Each time the owner slides the dust bin back into a robot vacuum, its air outlet must seal against the suction duct by itself, at 1,300 Pa. The bin arrives square to the duct and stops about 2.8 mm from it; both have a window 7.2 mm high, 50 mm wide in the bin and 51 mm in the duct, on a common centre. The duct's face is 14.5 mm high and flat over 52 mm, beyond which its upright corners round off at 4 mm radius, and the robot's cover lies 8.2 mm above the windows' centre. The seal must add no more than 5 N to what the bin's catch holds, and 500,000 are needed a year.

The bin closes straight on, so a face seal works without rubbing. Open-cell foam keeps the force low and springs back while the bin is out, though some air still seeps through it when it is squeezed.

The frame has a 50 x 7.2 mm opening, matched to the bin's window, and 4 mm wide sides, so it measures 58 x 15.2 mm. It is 4 mm thick and is squeezed to 2.8 mm, or by 30 %. At about 6 kPa over some 500 mm² it pushes back with 3 N, inside the catch's 5 N.

It is cut from sheet on a steel-rule die, with rounded corners, and glued to the duct. There it stays with the robot and isn't handled when the bin is emptied.

The short sides are the weak spot. They reach 3 mm past the flat part of the duct's face, where the corner falls away by up to 1.35 mm. The squeeze fades there to nothing at the outer edge, so only the inner part of each side seals. A leak test must show that this is enough, and that little air seeps through the foam itself.

The part in OpenSCAD (millimetres):

```openscad
// Outlet seal.

$fn = 96;

SEAL_T = 4;
DUCT_Y = [0, 54];
OUTLET_Z = [56.7, 63.9];

width = DUCT_Y[1] - DUCT_Y[0] - 4;
height = OUTLET_Z[1] - OUTLET_Z[0];
thick = SEAL_T;
web = SEAL_T;

module block(length, width, r) {
    offset(r = r)
        square([length - 2 * r, width - 2 * r], center = true);
}

linear_extrude(height = thick)
    difference() {
        block(width + 2 * web, height + 2 * web, r = 4.5);
        block(width, height, r = 1);
    }
```
